A hand wheel outside a post turns a film-roll tube inside it. Please design the shaft between them.

Distances are from the tube's end, positive toward the wheel:

- The tube's end piece has a 20.1 mm bore from -30 to 24 mm, with an M6 grub screw at 12 mm.
- A loose spacer fills 24 to 40 mm.
- A bronze bush, bore 20.04 mm, lies from 40.2 to 51.2 mm.
- The wheel's blind 20 mm bore runs from 105.7 to 131.7 mm, with its own M6 grub screw.
- The shaft must draw out toward the wheel, so that the tube can be lifted away.
- Half a loaded roll, 175 N, rests on it. Someone may hang on the wheel with 200 N, about 85 mm outside the bush.
- Quantity: 150 a year.

Since it has to slide out through every bore, the shaft can have no collar or step. It is one cylinder, 19.96 mm in diameter, with a 1 mm chamfer at each end to find the bores, and a flat under the tube's grub screw.

Without the flat, it might not draw out once it has been clamped: the grub screw at 12 mm would raise a burr on the round, and the bush leaves only 0.04 mm of play per side for that to pass. The flat is 0.5 mm deep and 10 mm long, with its middle 32 mm from the shaft's inner end. At the edge of the screw's 4 mm tip it lies 0.3 mm below the round, which is room for the burr. The wheel is clamped with its own screw in line with the flat, and so shows where the flat is when the shaft is in. One full turn, 1 mm, backs the tube's screw out of the flat.

It runs from -20 to 130.7 mm, which makes 150.7 mm. That puts 44 mm inside the tube's end piece, enough to keep the two in line, and stops 1 mm short of the bottom of the wheel's bore.

Hanging on the wheel bends it with 200 N x 85 mm = 17 N m. A 20 mm bar then sees 22 MPa, and no more than that at the flat. Stainless 304 stays clean next to the film without a coating.

Bright bar is sawn and faced, then ground centreless, which gives the running fit over the whole length in one pass. The flat is milled after grinding, and deburred.

CAD program (build123d, mm):

```python
"""Film shaft. z = 0 is its wheel end, 130.7 mm from the tube's end; z runs toward the tube."""

from build123d import *

WALL_T = 12.7
WALL_Y = 960
FRAME_Y = WALL_Y + WALL_T
SIDE_BEAM = (100, 80, 8)
RAIL_PAD = 20
RAIL_Y = FRAME_Y + SIDE_BEAM[0] + RAIL_PAD
FILM_COVER_Y = RAIL_Y + 62
JOURNAL_D = 20
FILM_SHOULDER, FILM_SPACER, FILM_COLLAR = RAIL_Y - 1.7, 16, 24  # the wheel's shaft draws out of the collar, and the tube lifts out to take a roll
WHEEL_Y = FILM_COVER_Y + 2
FILM_TUBE_Y = (FILM_SPACER + FILM_COLLAR - FILM_SHOULDER, RAIL_Y - 8)


def outline(points, plane=Plane.XY, inset=0):
    """A sketch through corners (u, v) or (u, v, radius)."""
    with BuildSketch() as sketch:
        Polygon(*[point[:2] for point in points], align=None)
        for u, v, radius in [point for point in points if len(point) == 3]:
            fillet(sketch.vertices().sort_by_distance((u, v, 0))[0], radius)
        if inset:
            offset(amount=-inset, kind=Kind.INTERSECTION)
    return plane * sketch.sketch


def chamfered(profile):
    """A turned profile of corners (r, z) or (r, z, chamfer), as plain corners."""
    points = []
    for before, corner, after in zip(profile[-1:] + profile, profile, profile[1:] + profile[:1]):
        here = Vector(corner[:2])
        points += [here + (Vector(other[:2]) - here).normalized() * corner[2] for other in (before, after)] if len(corner) == 3 else [here]
    return [(point.X, point.Y) for point in points]


def turned(profile):
    revolve(outline(chamfered(profile), Plane.XZ), Axis.Z)


FILM_SHAFT_LENGTH = WHEEL_Y + 25 + FILM_TUBE_Y[0] + 20
FILM_SHAFT = [(0, 0), (JOURNAL_D / 2 - 0.02, 0, 1), (JOURNAL_D / 2 - 0.02, FILM_SHAFT_LENGTH, 1), (0, FILM_SHAFT_LENGTH)]
profile = FILM_SHAFT
SCREW_FLAT, SCREW_Z = (10, 0.5), FILM_SHAFT_LENGTH - 20 - FILM_COLLAR / 2  # length and depth; the tube's grub screw bears here, and its burr stays below the round

with BuildPart() as piece:
    turned(profile)
    with Locations((JOURNAL_D / 2 - 0.02 - SCREW_FLAT[1], 0, SCREW_Z)):
        Box(JOURNAL_D, JOURNAL_D, SCREW_FLAT[0], align=(Align.MIN, Align.CENTER, Align.CENTER), mode=Mode.SUBTRACT)

result = piece.part
```
